A 0.9 kg lidar, 109 mm across, has to stand on three posts with M5 threads on a 92 mm circle, one of them straight behind the centre, and this piece joins them so that the lidar always returns to the same heading after service. The lidar's flat base has a 1/4-20 thread in its centre and two 4.05 mm holes, 6 mm deep, at 44 mm to the left and right; its lead leaves downward 20 mm to the left and 28 mm ahead of the centre. Left and right are meant as seen by someone who stands before the robot and faces it. The robot's deck is lowered over the mounted lidar with an opening of 112 mm, rain can reach the place, and 150 are needed a year.

Heading is what matters, so two 4 mm dowels locate the lidar and one central screw only clamps it. The right dowel is pressed into a reamed hole. The left one stands in a slot 4.6 mm long and 4.03 mm wide that points at the first: their distance may scatter, but the lidar can't turn. The slot is milled 5 mm deep and not through, so the floor and the lidar shut the loose dowel in.

The plate is a laser-cut disc of 6061, 6 mm thick, which stands rain without a coat. That thickness gives the dowels 5 mm of depth and still leaves 3 mm under the countersunk M5 heads. These heads are sunk in the top, because the lidar's base covers them and must lie flat.

At 106 mm across, the disc stays inside the lidar's outline and passes the deck's opening. A 16 mm hole lets the lead through.

The part in FreeCAD (millimetres):

```python
"""Lidar plate. It lies on z = 0 about the lidar's axis, with the lidar on top; -y points ahead, and +x to the right of someone who faces the robot."""

import math
import FreeCAD as App
import Part
from FreeCAD import Vector

CLEAR = {3: 3.4, 4: 4.5, 5: 5.5, 6: 6.6, 8: 9, 10: 11}
SUNK = 2.24  # a countersunk head, in diameters
LIDAR_D = 109
LIDAR_PLATE_T = 6
LIDAR_PCD = 92
LIDAR_PINS = 44
LIDAR_LEAD = (20, 28)
LIDAR_PIN_DEEP = 5  # in the plate: one dowel is pressed in, and the other is shut in a blind slot by the lidar
DOWEL = (4, 10)
DOWEL_SLOT = (4.6, DOWEL[0] + 0.03)  # of two dowels the second stands in a slot that points at the first, so that their distance may scatter


def ring_of(pcd, count=4, start=45):
    return [(pcd / 2 * math.cos(a), pcd / 2 * math.sin(a)) for a in (math.radians(start + 360 * k / count) for k in range(count))]


def countersunk(d, x, y, top):
    """A through hole from z = 0, with its head at the top; the cone runs on 2 mm above the face."""
    neck = top - (SUNK * d - CLEAR[d]) / 2
    hole = Part.makeCylinder(CLEAR[d] / 2, neck, Vector(x, y, 0))
    head = Part.makeCone(CLEAR[d] / 2, SUNK * d / 2 + 2, top + 2 - neck, Vector(x, y, neck))
    return hole.fuse(head)


def dowel_slot(x, y, z, depth):
    length, width = DOWEL_SLOT
    r = width / 2
    c = length / 2 - r
    a, b = Vector(x - c, y - r, z), Vector(x + c, y - r, z)
    e, f = Vector(x + c, y + r, z), Vector(x - c, y + r, z)
    outline = Part.Wire([
        Part.LineSegment(a, b).toShape(),
        Part.Arc(b, Vector(x + length / 2, y, z), e).toShape(),
        Part.LineSegment(e, f).toShape(),
        Part.Arc(f, Vector(x - length / 2, y, z), a).toShape(),
    ])
    return Part.Face(outline).extrude(Vector(0, 0, depth))


def lidar_posts():
    return ring_of(LIDAR_PCD, 3, 90)


plate = Part.makeCylinder((LIDAR_D - 3) / 2, LIDAR_PLATE_T)
for d, x, y in ((CLEAR[6], 0, 0), (DOWEL[0], LIDAR_PINS, 0), (16, -LIDAR_LEAD[0], -LIDAR_LEAD[1])):  # 1/4-20 screw, dowel, lead
    plate = plate.cut(Part.makeCylinder(d / 2, LIDAR_PLATE_T, Vector(x, y, 0)))
plate = plate.cut(dowel_slot(-LIDAR_PINS, 0, LIDAR_PLATE_T - LIDAR_PIN_DEEP, LIDAR_PIN_DEEP))
for x, y in lidar_posts():
    plate = plate.cut(countersunk(5, x, y, LIDAR_PLATE_T))

result = plate.removeSplitter()
Part.show(result)
```
